A small unmanned helicopter carries its tail on a carbon tube of 40 mm outside diameter, held by two of these clamps 64 mm apart between side plates whose inner faces lie 32 mm to either side of the tube's axis; each plate has two 3.4 mm holes per clamp, 11 and 19 mm below that axis. The tail rotor's thrust of up to 18 N, 700 mm behind the rear clamp, loads a clamp with about 215 N sideways, and the tube must be freed, drawn aft to tension the tail belt and gripped again with a tool that comes only from above. We need 120 a year.

The clamp has to stay fixed to the plates while its grip on the tube opens and closes, so only one side of the ring may move. I mill it from 14 mm 6061-T6 plate, bore it to 40 mm and then slit it.

The lower half spans the full 64 mm and takes two M3 screws from each plate. The 3.4 mm slit lies on one side, 8 mm above the axis. Above it the ear stops 2 mm short of the plate, so that it can close without rubbing.

One M4 screw, 26 mm from the axis, draws the ear down. It passes a 4.5 mm hole in the ear and threads into the block below, so its head faces the open top. The ring is 4 mm thick at its thinnest: thin enough to flex, while the 215 N pass through the solid lower half. A chamfer at one mouth of the bore leads the tube in.

The part in FreeCAD (millimetres):

```python
"""Boom clamp. Its screw is reached from above; the belt is tensioned by drawing the boom aft in the clamps."""

import math
import FreeCAD as App
import Part
from FreeCAD import Vector

HALF = 32
TUBE_D = 40
CLAMP_T = 14
CLAMP_HOLES, CLAMP_SCREW_Y, CLAMP_SLIT, CLAMP_EAR = (-19, -11), 26, (8, 11.4), 18
LEAD_IN = 0.4
CORE = {2: 1.6, 2.5: 2.05, 3: 2.5, 4: 3.3, 5: 4.2, 6: 5}
X, Y, Z = Vector(1, 0, 0), Vector(0, 1, 0), Vector(0, 0, 1)


def post(d, start, end):
    """A round bar, or a hole, from one point to another."""
    return Part.makeCylinder(d / 2, (end - start).Length, start, end - start)


def slab(xs, ys, zs):
    """A block between two values on each axis."""
    return Part.makeBox(*(abs(b - a) for a, b in (xs, ys, zs)), Vector(min(xs), min(ys), min(zs)))


def tapped(shape, holes):
    """Tapped holes (mouth, direction, thread, its depth, drilled depth)."""
    for mouth, along, d, depth, drilled in holes:
        shape = shape.cut(post(d, mouth - along * 0.5, mouth + along * depth))
        if drilled > depth:
            shape = shape.cut(post(CORE[d], mouth, mouth + along * drilled))
    return shape


def lead_in(d, mouth, outward, size=LEAD_IN):
    """The chamfer at a hole's mouth."""
    return Part.makeCone(d / 2 - 2 * size, d / 2 + size, 3 * size, mouth - outward * (3 * size), outward)


def rounded(points, radii):
    """A polygon's face with each corner rounded by its radius."""
    corners = []
    for a, b, c, r in zip(points[-1:] + points[:-1], points, points[1:] + points[:1], radii):
        u, v = (a - b).normalize(), (c - b).normalize()
        half = u.getAngle(v) / 2
        corners.append((b + u * (r / math.tan(half)), b + (u + v).normalize() * (r / math.sin(half) - r), b + v * (r / math.tan(half))) if r else (b, None, b))
    edges = []
    for (start, middle, end), following in zip(corners, corners[1:] + corners[:1]):
        if middle is not None:
            edges.append(Part.Arc(start, middle, end).toShape())
        edges.append(Part.LineSegment(end, following[0]).toShape())
    return Part.Face(Part.Wire(edges))


def ends(holes):
    """The tapped holes by which a block is screwed between the side plates."""
    return [(Vector(x, s * HALF, z), Y * -s, 3, 9, 11) for x, z in holes for s in (-1, 1)]


CLAMP_R = TUBE_D / 2 + 4
CLAMP_TAPS = ends([(0, z) for z in CLAMP_HOLES]) + [(Vector(0, CLAMP_SCREW_Y, CLAMP_SLIT[0]), Z * -1, 4, 8, 11)]

outline = [(-HALF, -CLAMP_R), (HALF, -CLAMP_R), (HALF, 10), (HALF - 2, 10), (HALF - 2, CLAMP_EAR), (17.5, CLAMP_EAR), (9.5, CLAMP_R), (-CLAMP_R, CLAMP_R), (-CLAMP_R, -3), (-HALF, -3)]
profile = rounded([Vector(-CLAMP_T / 2, y, z) for y, z in outline],
                  [0, 0, 0, 0, 0, 4, 12, 23, 3.5, 0])
clamp = profile.extrude(X * CLAMP_T)
clamp = clamp.cut(post(TUBE_D, X * -CLAMP_T, X * CLAMP_T))
clamp = clamp.cut(lead_in(TUBE_D, Vector(CLAMP_T / 2, 0, 0), X))
clamp = clamp.cut(slab((-10, 10), (5, 40), CLAMP_SLIT))
clamp = tapped(clamp, CLAMP_TAPS)
clamp = clamp.cut(post(4.5, Vector(0, CLAMP_SCREW_Y, CLAMP_SLIT[1]), Vector(0, CLAMP_SCREW_Y, CLAMP_EAR)))

result = clamp
Part.show(result)
```
